We need a small connector for the rigid settings of a forehead pendant. There are seven in each pendant, so 14,000 a year.

One side is fixed to the edge of a brass setting. Through the other side passes the closed eye of the next setting, which cannot be opened. Most of these eyes are 1.1 mm thick with a 1.4 mm bore, and they must tilt and roll freely so that the string follows the head. The connector stands square to the setting's face. One of the seven is fixed in the plane of the face instead and serves as an eye itself.

Hair lies all around, so no gap may remain once it is fitted. The load is a 5 N snag, away from the setting. On two of the seven it acts 25° off the connector's own axis. Sweat is constant, so the whole string is gold-plated and lacquered once it has been brazed.

A closed eye can only be threaded by a ring that opens, yet no gap may stay. So this is one turn of C260 brass wire with a flat filed 0.25 mm deep across its cut. It is twisted open, threaded and shut, then silver-brazed to the setting by that flat, which closes the cut. The flat measures about 1.75 × 0.74 mm, against a point of contact on a plain ring. On the six that stand square to the face, its length runs across the setting's edge, and only 0.8 to 1.4 mm of it touches; the rest overhangs or stands off a rounded edge.

Wire of 0.8 mm runs in the 1.4 mm eye with 0.6 mm to spare. A centre-line radius of 1.25 mm gives a 1.7 mm bore, 1.55 times the eye's thickness.

At 5 N the bending is 0.318 × 5 × 1.25 / 0.0503 = 40 MPa, somewhat more on the inside of the curve, against about 125 MPa for annealed brass. The two slanting ones also bend at the braze and should be pull-tested.

The model, in CadQuery:

```python
"""Loop."""

import cadquery as cq

WIRE = 0.8
LOOP_R, LOOP_FLAT = 1.25, 0.25  # a loop is filed flat across its cut and brazed on there, which shuts it
LOOP_SEAT = LOOP_R + WIRE / 2 - LOOP_FLAT
CUT = 1  # degrees between the butted ends of a ring

loop = (
    cq.Workplane("XZ")
    .moveTo(LOOP_R, 0)
    .circle(WIRE / 2)
    .revolve(360 - CUT, (0, 0, 0), (0, 1, 0))
)
filed = cq.Workplane("YZ").workplane(offset=LOOP_SEAT).rect(4 * LOOP_R, 2 * WIRE).extrude(WIRE)

result = loop.cut(filed)
```
